- Holds and shapes the 13.8 GHz feed of a satellite's 1.2 m altimeter dish.
- Datum: the plane where three support legs end, 75 mm behind the dish's focus. The feed's mouth belongs at the focus.
- Legs: one M5 screw each, on a 26 mm radius, 120 degrees apart. 6 mm of each screw reaches past its leg.
- Bought dipole feed: a 9.9 mm stem, 50 mm long from the datum to a 14 mm collar. The dipole stands 5.4 mm in front of the collar's seat and is 10.9 mm long.
- The dish's rim is seen 70 degrees off the axis, and must still be lit.
- Launch: 4.5 g and 2 g across.
- One a year.

A wide mouth would narrow the beam and leave the rim dark. I make it 18 mm, which is 0.83 of the 21.7 mm wavelength, so the beam is broad enough to reach 70 degrees. The pattern remains to be measured.

Everything is round about one axis, so the horn is turned from a bar of 6061 and keeps dipole and mouth concentric. From the datum a 10 mm bore runs 50 mm to the cup's floor, where the feed's collar seats. The cup is 25 mm deep and ends at the focus, 75 mm from the datum.

The barrel has a 3 mm wall round the cup. At the back it spreads into a flange of 70 mm diameter and 12 mm thickness. The three M5 holes go 9 mm deep and stay blind, with 6.5 mm of metal outside them.

CAD program (CadQuery, mm):

```python
"""Altimeter horn."""

import cadquery as cq

FEED_LEGS = 3
FEED_HOLE = 26
HORN_L = 75
HORN_BORE = 10
CUP_DEPTH = 25
HORNS = {"Altimeter": (18, HORN_L, [13.8]), "Link": (32, HORN_L, [8.1]), "Sounder": (15, 50, [23.8, 36.5])}  # mouth, length and GHz: each mouth lights its dish to the rim


def horn_profile(name):
    mouth, length, _ = HORNS[name]
    r, bore = mouth / 2, HORN_BORE / 2
    return [(bore, 0), (35, 0), (35, -12), (r + 3, -12), (r + 3, -length), (r, -length), (r, CUP_DEPTH - length), (bore, CUP_DEPTH - length)]


name = "Altimeter"

result = (
    cq.Workplane("XZ")
    .polyline(horn_profile(name))
    .close()
    .revolve(360, (0, 0, 0), (0, 1, 0))
    .copyWorkplane(cq.Workplane("XY"))
    .polarArray(FEED_HOLE, 0, 360, FEED_LEGS)
    .circle(5 / 2)
    .cutBlind(-9)
)
```
